The edge sensor of a wafer pre-aligner is C-shaped: light rises from a lower housing, passes the wafer's rim and meets a detector above. This part is the back and upper jaw of the C.

Datum: the beam's middle on the housing's top, x toward the wafer's axis, z up.
- Housing: 2.9 mm holes at x -40.8 and -29; 2.5 mm dowels, 3 mm high, at (-38.7, -3.4) and (-31.1, 3.4); cable hole 5 mm at x -34.9.
- Detector plate: rests at z 28.2, with 2.9 mm holes and a cable hole at the same places. Plate, detector and cap weigh 0.12 kg.
- Fingers and pads reach z 12.5 and x -5.6. Wafers, 0.8 mm thick, enter above them, ±0.5 mm.
- The detector reads 28.7 mm along x, centred on the beam, and must be shaded from room light.
- Cleanroom, 5 to 40 °C, wiped with alcohol.
- Make 150 a year.

Back and jaw are one piece, milled from 6061-T6 and nickel plated, so no joint between them can shift the detector against the beam.

The jaw's underside is at z 15.5, which leaves an entering wafer 1.1 mm above and below. The back stands 20 mm outside the fingers' reach.

Light enters through a slit 1.5 mm wide and 2 mm high, which keeps most room light off the detector. Above it the way widens to 33 x 5 mm, more than the 28.7 mm that is read. The slit runs out through the jaw's tip.

Beside this opening, two webs of 3.25 mm remain, 12.7 mm deep. With the whole 1.2 N at the tip, the 45.3 mm jaw sags 1.2 x 45.3³ / (3 x 69,000 x 1,110) = 0.0005 mm.

The back is 18.2 x 11.5 mm. It has a 5 mm cable bore between two M2.5 threads at each end. The screws have 0.2 mm of play in the housing's holes, so two dowels set the position.

The model, in build123d:

```python
"""Sensor post. z = 0 is the housing's top, as in the brief, but the beam's middle lies at x = -84.5."""

from build123d import *

PRESS = 0.02  # goes on the dowel holes, which slip over the housing's dowels
PITCH = {2: 0.4, 2.5: 0.45, 3: 0.5, 4: 0.7, 5: 0.8, 8: 1.25}
AXIS_X = 65.5
DOWEL_D = 2.5
WAFER_D = 300
BEAM_X = AXIS_X - WAFER_D / 2
OPTICS_TOP = 161.5
POST_X, POST_W, JAW_X, JAW_Z, JAW_FILLET, JAW_CHAMFER = (-128.5, -110.3), 11.5, -65, 177, 2, 1.2
SLIT_W, SLIT_H, SLIT_LAND, BEAM_L = 1.5, 3.5, 2, 30
HEAD_Z = 189.7
WIRE_X, WIRE_BORE = sum(POST_X) / 2, 5
POST_SCREW_X = (WIRE_X - 5.9, WIRE_X + 5.9)
POST_DOWELS, POST_DOWEL_L = [(WIRE_X + side * 3.8, side * 3.4) for side in (-1, 1)], 6  # they keep slit and CCD in the beam
LIGHT_L, LIGHT_W = BEAM_L + 3, 5  # the beam's way through housing, jaw and head plate
UP = (0, 0, 1)
DOWN = (0, 0, -1)
RIGHT = (1, 0, 0)
BACK = (0, 1, 0)
HANGS = (Align.CENTER, Align.CENTER, Align.MAX)


def at(x, y, z, way=UP):
    """A place whose z axis points the given way."""
    return Location(Plane((x, y, z), x_dir=BACK if way[0] else RIGHT, z_dir=way))


def on(points, z, way=UP):
    return [at(x, y, z, way) for x, y in points]


def drill(places, d, depth):
    with Locations(*places):
        Cylinder(d / 2, depth, align=HANGS, mode=Mode.SUBTRACT)


def tap(places, d, depth):
    """Blind threads; the tap drill goes three pitches deeper."""
    drill(places, d, depth)
    drill(places, d - PITCH[d], depth + 3 * PITCH[d])


def pad(x, y, z, length, width, radius):
    """A level rectangle with round corners."""
    with BuildSketch(Plane.XY.offset(z)) as sketch:
        with Locations((x, y)):
            if 2 * radius == width:
                SlotOverall(length, width)
            else:
                RectangleRounded(length, width, radius)
    return sketch.sketch


def corner(sketch, x, y):
    return sketch.vertices().sort_by_distance((x, y, 0))[0]


POST_SCREWS = [(x, 0) for x in POST_SCREW_X]


def light_way(x, z):
    return pad(x, 0, z, LIGHT_L, LIGHT_W, LIGHT_W / 2)


jaw, top = JAW_Z - OPTICS_TOP, HEAD_Z - OPTICS_TOP
with BuildPart() as part:
    with BuildSketch(Plane.XZ) as side:
        Polygon((POST_X[0], 0), (POST_X[1], 0), (POST_X[1], jaw), (JAW_X, jaw), (JAW_X, top), (POST_X[0], top), align=None)
        fillet(corner(side, POST_X[1], jaw), JAW_FILLET)
    extrude(amount=POST_W / 2, both=True)
    chamfer(part.edges().filter_by(Axis.Y).group_by(Axis.X)[-1].sort_by(Axis.Z)[0], JAW_CHAMFER)
    # the slit runs out at the jaw's nose, and shades the CCD from room light
    extrude(pad(BEAM_X + 5, 0, jaw, BEAM_L + 10, SLIT_W, SLIT_W / 2), SLIT_H, mode=Mode.SUBTRACT)
    extrude(light_way(BEAM_X, jaw + SLIT_LAND), top, mode=Mode.SUBTRACT)
    drill([at(WIRE_X, 0, top)], WIRE_BORE, top)
    tap(on(POST_SCREWS, 0, DOWN) + on(POST_SCREWS, top), 2.5, 7)
    drill(on(POST_DOWELS, 0, DOWN), DOWEL_D + PRESS, POST_DOWEL_L / 2 + 1)

result = part.part
```
